This piece ends a drone's arm and carries its rotor motor. Datum: rotor axis on the arm's axis; x outward, z up, in mm.

- Arm: carbon tube 50 x 46.5, ending at x −155, with 4.1 holes across y at x −172.
- Motor: flat base 24 up an axis leaning 4° outward; M5 threads at radius 31, every 90° from 45°. A 46.8 cap projects below; three leads leave at x −31.
- Speed controller: face z −28; M4 screws at x −208 and −78, y ±26. Leads rise between x −153 and −82.
- Spray head: face z −26; M3 screws at radius 40, ±18° and ±108°.
- Guard: M4 screws at x −22, y ±60, z 0; a 2.9 screw rises at x 69 to a boss on z 3.4.

Peak thrust is 300 N, torque 18 N m. It works wet. Make 80,000 a year.

Five neighbours meet here at different angles. A die casting in A380 brings their faces together in one piece, and 80,000 a year pays for a die with a slide. Only the tube's seat and the holes are machined; paint keeps out the wet.

The tube enters a sleeve for 60 mm. The bore is 50.2 mm, which leaves 0.1 mm all round for adhesive, and the wall is 2.5 mm. Rivets at the tube's holes set the roll angle.

Beyond the tube, the sleeve tapers into a hollow cup about 89 mm across. The cup's top is cut at the motor's 4° lean, with openings for the cap and leads. A framed window of 69 x 30 mm lets the controller's leads in, and notches at its edge drain the sleeve.

The window is the weak place. Thrust puts 300 x 0.153 = 46 N m there, on about 4,100 mm³ without the frame: 11 MPa, against a yield of 160 MPa.

The model, in CadQuery:

```python
"""Motor mount. A sleeve for the tube and a cup under the motor; the controller hangs under a window in the sleeve."""

import math
import cadquery as cq

PITCH = {3: 0.5, 4: 0.7}


def polar(r, angle):
    return r * math.cos(math.radians(angle)), r * math.sin(math.radians(angle))


def circle_of(r, count, first=0):
    return [polar(r, first + k * 360 / count) for k in range(count)]


def tan(angle):
    return math.tan(math.radians(angle))


MOTOR_LEAN = 4
GLUE_BORE = 50.2
MOUNT_SEAT = -155
MOUNT_RIVET_X = -172
PLATFORM_Z, HEAD_R, HEAD_FOOT = 24, 44, -26
MOTOR_BOLTS = circle_of(31, 4, 45)
STALK_SCREWS = [polar(40, a) for a in (-108, -18, 18, 108)]
LEAD_X = -31
GUARD_HALF = 65
GUARD_FOOT = -38
GUARD_SCREW_X = -22
GUARD_WELL = 2.5
GUARD_LUG_X = 69
GUARD_LUG_T = 3.4
GUARD_SEAT_Y = GUARD_HALF + GUARD_FOOT * tan(1) - GUARD_WELL
# the guard screws' seats, facing into the mount
GUARD_SEATS = [
    cq.Plane(origin=(GUARD_SCREW_X, s * GUARD_SEAT_Y, 0), xDir=(1, 0, 0), normal=(0, -s, -tan(1)))
    for s in (1, -1)
]
ESC_X = -143
ESC_TOP = -28
ESC_SCREWS = [(ESC_X + x, y) for x in (-65, 65) for y in (-26, 26)]
ESC_WINDOW = (-153, -82, 16)  # from, to, half width
LEAN = cq.Plane(origin=(0, 0, 0), xDir=(1, 0, -tan(MOTOR_LEAN)), normal=(tan(MOTOR_LEAN), 0, 1))  # the motor's frame in the arm's
MOUNT_R, MOUNT_END = 27.6, -215


def pad(length, width, x, z0, z1, r=0, draft=0):
    """A rectangular block from z0 to z1 that narrows by its draft."""
    inset = (z1 - z0) * tan(draft)
    base = cq.Sketch().rect(length, width)
    top = cq.Sketch().rect(length - 2 * inset, width - 2 * inset)
    if r:
        base = base.vertices().fillet(r)
        top = top.vertices().fillet(r - inset)
    return (
        cq.Workplane("XY", origin=(x, 0, z0))
        .placeSketch(base, top.moved(cq.Location((0, 0, z1 - z0))))
        .loft(ruled=True)
    )


def posts(spots, d, z0, z1, draft):
    """Round bosses or holes from z0 to z1 that narrow by their draft."""
    height = abs(z1 - z0)
    cone = cq.Solid.makeCone(d / 2, d / 2 - height * tan(draft), height, cq.Vector(0, 0, 0), cq.Vector(0, 0, z1 - z0))
    return cq.Workplane("XY", origin=(0, 0, z0)).pushPoints(spots).eachpoint(lambda loc: cone.moved(loc), True)


def post(d, z0, z1, draft):
    return posts([(0, 0)], d, z0, z1, draft)


def spun(profile):
    """A revolve of corners (x, radius) about the sleeve's axis."""
    return cq.Workplane("XY").polyline(profile).close().revolve(360, (0, 0, 0), (1, 0, 0))


def above(z):
    """The space over the motor's platform at height z."""
    return cq.Workplane(LEAN).workplane(offset=z).rect(200, 200).extrude(30)


def tapped(spots, d, depth):
    """Blind threads into the workplane's +z; each ends in its tap drill's point."""
    core, deep = (d - PITCH[d]) / 2, depth + 2 * PITCH[d]
    tool = (
        cq.Workplane("XZ")
        .polyline([(0, -1), (d / 2, -1), (d / 2, depth), (core, depth), (core, deep), (0, deep + 0.6 * core)])
        .close()
        .revolve(360, (0, 0, 0), (0, 1, 0))
        .val()
    )
    return spots.eachpoint(lambda loc: tool.moved(loc), True)


core = spun([
    (MOUNT_END, 0), (MOUNT_END, 24.8), (MOUNT_SEAT, 24.15), (MOUNT_SEAT, 23.6),
    (-56, 22.2), (-48, 17), (-30, 16.6), (-30, 0),
])

x0, x1, half = ESC_WINDOW
window_x = (x0 + x1) / 2

room = (
    post(2 * HEAD_R - 5, HEAD_FOOT, 30, 1.5)
    .cut(above(PLATFORM_Z - 4))
    .cut(posts(STALK_SCREWS, 7, HEAD_FOOT, 30, -1))
)

lug_x0, lug_x1 = HEAD_R - 2, GUARD_LUG_X + 6
lug = pad(lug_x1 - lug_x0, 17, (lug_x0 + lug_x1) / 2, 0, GUARD_LUG_T, draft=0.6).cut(
    posts([(GUARD_LUG_X, 0)], 3.6, GUARD_LUG_T, 0, 3)
)

mount = (
    post(2 * HEAD_R + 1, 0, 30, 1.5)
    .cut(above(PLATFORM_Z))
    .union(post(2 * HEAD_R + 1, 0, HEAD_FOOT, 1))
    .union(spun([
        (MOUNT_END, 0), (MOUNT_END, MOUNT_R), (MOUNT_SEAT, MOUNT_R),
        (-56, 25.2), (-46, 20.5), (-30, 20.5), (-30, 0),
    ]))
    .union(pad(x1 - x0 + 6, 2 * half + 6, window_x, ESC_TOP, -12, 6, -1.5))
    .union(posts(ESC_SCREWS, 8.5, ESC_TOP, 0, -1.5))
    .union(lug)
)
for seat in GUARD_SEATS:
    mount = mount.union(cq.Workplane(seat).workplane(offset=2).circle(4.5).extrude(28))

cap_x = (PLATFORM_Z - 2) * math.sin(math.radians(MOTOR_LEAN))
mount = (
    mount.cut(room)
    .cut(core)
    .cut(pad(x1 - x0 - 2, 2 * half - 2, window_x, ESC_TOP, -10, 3, 2))
    .cut(pad(12, 2 * half + 10, window_x, ESC_TOP, ESC_TOP + 3, draft=5))  # drains the sleeve
    .cut(posts([(cap_x, 0)], 48.4, 10, 30, 2))  # for the bearing cap
    .cut(pad(19, 29, LEAD_X + 3.5, 10, 30, 3, 2))
)

# Machined bore and holes
mount = (
    mount.cut(cq.Workplane("YZ", origin=(MOUNT_END, 0, 0)).circle(GLUE_BORE / 2).extrude(MOUNT_SEAT - MOUNT_END))
    .cut(cq.Workplane(LEAN).workplane(offset=PLATFORM_Z).pushPoints(MOTOR_BOLTS).circle(5.3 / 2).extrude(-6))
    .cut(tapped(cq.Workplane("XY", origin=(0, 0, ESC_TOP)).pushPoints(ESC_SCREWS), 4, 9))
    .cut(tapped(cq.Workplane("XY", origin=(0, 0, HEAD_FOOT)).pushPoints(STALK_SCREWS), 3, 8))
    .cut(cq.Workplane("XZ", origin=(MOUNT_RIVET_X, 0, 0)).circle(4.1 / 2).extrude(MOUNT_R + 1, both=True))
)
for seat in GUARD_SEATS:
    mount = mount.cut(tapped(cq.Workplane(seat).workplane(offset=2).pushPoints([(0, 0)]), 4, 10))

result = mount
```
